This part collects the pits under a cherry pitter, shows how full it is, and carries the top.

Datum: the table, z = 0, x to the back.

- Four rubber pads, 12 mm across and 5 mm high, stand on the table at x −54.5, y ±38 and x 53, y ±30.5.
- The top's shoulder lands at z 93. Its outline is 136 x 103 mm, x −68.5 to 67.5.
- Below the shoulder a lip reaches down to z 84.25. Its face is 1.45 mm inside the outline, tapering to 2.3 mm.
- Four detents of 3 mm radius stand about 0.5 mm proud of the lip at x −58 and 57, z 88.
- An apron on the top fills the front wall: 70.5 mm wide at z 93, down to z 47.75, sides leaning in 3°, lower corners of 14.75 mm radius.

The top presses down with 177 N and backward with 92 N. Expect juice, 60 °C washing water and 0.31 litre of pits. We need 60,000 a year.

The level must be visible and the part washable, so I mould it in clear SAN with 2 mm walls. The sides flare from 128 x 93 mm at the base to the 136 x 103 mm shoulder, so the tool pulls straight and can be polished.

From z 84 up, the wall thins to 1.2 mm. That makes the rebate for the lip with 0.25 mm of play, and a chamfer at the rim leads the lip in. Dimples 0.3 mm deep match the detents.

The notch for the apron is 71 mm wide at the rim and reaches down to z 47.5. Its 3° sides let cavity and core shut on each other without scraping. Below it there is about 0.48 litre, enough for the pits.

The underside is at z 1. Each foot socket is 11.2 mm across and 4 mm deep, so a 12 mm pad is squeezed by 0.8 mm and stands 1 mm proud. The floor rises over the sockets to keep 2 mm of roof there.

The model, in FreeCAD:

```python
"""Container. Collects the pits and carries the top."""

import math
import FreeCAD as App
import Part
from FreeCAD import Vector

WALL = 2
SHUT_OFF = 3  # degrees, on the edges of notches, where cavity and core shut on each other
BASE_PLAN = (-65, 63, 46.5, -48, 330, 300, 700, 8.5)
RIM_PLAN = (-68.5, 67.5, 51.5, -48, 330, 300, 820, 12)
BASE_Z, STEP_Z, RIM_Z, BASE_EDGE_R = 1, 84, 93, 0.8
BELLY = 0.65  # share of the flare that the walls have reached at half height
NOTCH_W, NOTCH_Z, NOTCH_R = 71, 47.5, 15
FOOT_D, FOOT_H, SOCKET_D, SOCKET_TAPER = 12, 5, 16, 3
FEET = [(x, side * y) for x, y in ((-54.5, 38), (53, 30.5)) for side in (-1, 1)]
RIM_WALL, RIM_CHAMFER, FOOT_SQUEEZE = 1.2, 0.6, 0.8
PIP_X, PIP_Z, PIP_R, PIP_BITE = (-58, 57), 88, 3, 0.3


def arc(centre, radius, start, end):
    """An arc about a centre, from one direction to another."""
    start, end = Vector(start).normalize(), Vector(end).normalize()
    middle = (start + end).normalize()
    return Part.Arc(*[centre + way * radius for way in (start, middle, end)]).toShape()


def barrel(plan, inset=0, z=0):
    """An outline of four bowed sides with round corners."""
    front, back, half, widest, front_r, back_r, side_r, corner_r = plan
    sides = [
        (Vector(front + front_r, 0, z), front_r),
        (Vector(widest, side_r - half, z), side_r),
        (Vector(back - back_r, 0, z), back_r),
        (Vector(widest, half - side_r, z), side_r),
    ]
    following = sides[1:] + sides[:1]

    # Each corner's centre lies corner_r inside both of its sides
    corners = []
    for (centre, radius), (next_centre, next_radius) in zip(sides, following):
        r1, r2 = radius - corner_r, next_radius - corner_r
        way = next_centre - centre
        distance = way.Length
        way.normalize()
        along = (r1**2 - r2**2 + distance**2) / (2 * distance)
        aside = math.sqrt(r1**2 - along**2)
        corners.append(centre + way * along + Vector(-way.y, way.x, 0) * aside)

    edges = []
    for i, (centre, radius) in enumerate(sides):
        corner = corners[i]
        edges.append(arc(centre, radius - inset, corners[i - 1] - centre, corner - centre))
        edges.append(arc(corner, corner_r - inset, corner - centre, corner - following[i][0]))
    return Part.Wire(edges)


def between(plan, other, share):
    return [a + (b - a) * share for a, b in zip(plan, other)]


def stack(levels, ruled=False):
    """A loft through (height, plan, inset) levels."""
    outlines = [barrel(plan, inset, z) for z, plan, inset in levels]
    return Part.makeLoft(outlines, True, ruled, False, 8)


def edges_at(shape, z):
    """The edges centred at a height."""
    return [edge for edge in shape.Edges if abs(edge.CenterOfMass.z - z) < 1e-3]


def tub(inset=0, floor=BASE_Z):
    """The container's bellied outside, or what lies inset within it above a floor."""
    levels = [(BASE_Z, BASE_PLAN), ((BASE_Z + RIM_Z) / 2, between(BASE_PLAN, RIM_PLAN, BELLY)), (RIM_Z, RIM_PLAN)]
    above = Part.makeBox(200, 200, RIM_Z, Vector(-100, -100, floor))
    return stack([(z, plan, inset) for z, plan in levels]).common(above)


def notch():
    """The container's notch, which the apron fills."""
    top = NOTCH_W / 2
    bottom = top - (RIM_Z - NOTCH_Z) * math.tan(math.radians(SHUT_OFF))
    x = RIM_PLAN[0] - 1
    points = [(-top, RIM_Z), (-bottom, NOTCH_Z), (bottom, NOTCH_Z), (top, RIM_Z), (-top, RIM_Z)]
    outline = Part.makePolygon([Vector(x, y, z) for y, z in points])
    block = Part.Face(outline).extrude(Vector(6 * WALL, 0, 0))
    lower = [edge for edge in edges_at(block, NOTCH_Z) if edge.BoundBox.XLength > WALL]
    return block.makeFillet(NOTCH_R, lower)


def pips():
    """The detents on the top's lip, and their dimples in the container's rim."""
    body = tub(RIM_WALL - PIP_BITE)
    spheres = []
    for x in PIP_X:
        for side in (-1, 1):
            start = Vector(x, 0, PIP_Z)
            across = Vector(0, side, 0)
            line = Part.makeLine(start, start + across * 100)
            crest = max(line.common(body).Vertexes, key=lambda vertex: vertex.Y * side)
            face = min(body.Faces, key=lambda face: face.distToShape(crest)[0])
            normal = face.normalAt(*face.Surface.parameter(crest.Point)).normalize()
            spheres.append(Part.makeSphere(PIP_R, crest.Point - normal * PIP_R))
    return Part.makeCompound(spheres)


container = tub()
container = container.makeFillet(BASE_EDGE_R, edges_at(container, BASE_Z))

# Room for the pits; rebate, lead-in and dimples for the top's lip; notch for its apron
lead_in = stack(
    [
        (RIM_Z - 3 * RIM_CHAMFER, RIM_PLAN, RIM_WALL + RIM_CHAMFER),
        (RIM_Z, RIM_PLAN, RIM_WALL - RIM_CHAMFER),
    ],
    ruled=True,
)
for room in (tub(WALL, BASE_Z + WALL), tub(RIM_WALL, STEP_Z), lead_in, pips(), notch()):
    container = container.cut(room)
container = container.makeFillet(BASE_EDGE_R, edges_at(container, BASE_Z + WALL))

# Foot sockets
socket_h = FOOT_H - BASE_Z
socket_top_r = SOCKET_D / 2 - socket_h * math.tan(math.radians(SOCKET_TAPER))
sockets = []
feet = []
for x, y in FEET:
    socket = Part.makeCone(SOCKET_D / 2, socket_top_r, socket_h, Vector(x, y, BASE_Z + WALL))
    sockets.append(socket.makeFillet(BASE_EDGE_R, edges_at(socket, BASE_Z + WALL + socket_h)))
    feet.append(Part.makeCylinder((FOOT_D - FOOT_SQUEEZE) / 2, FOOT_H - BASE_Z, Vector(x, y, BASE_Z)))

result = container.fuse(sockets).cut(feet)
Part.show(result)
```
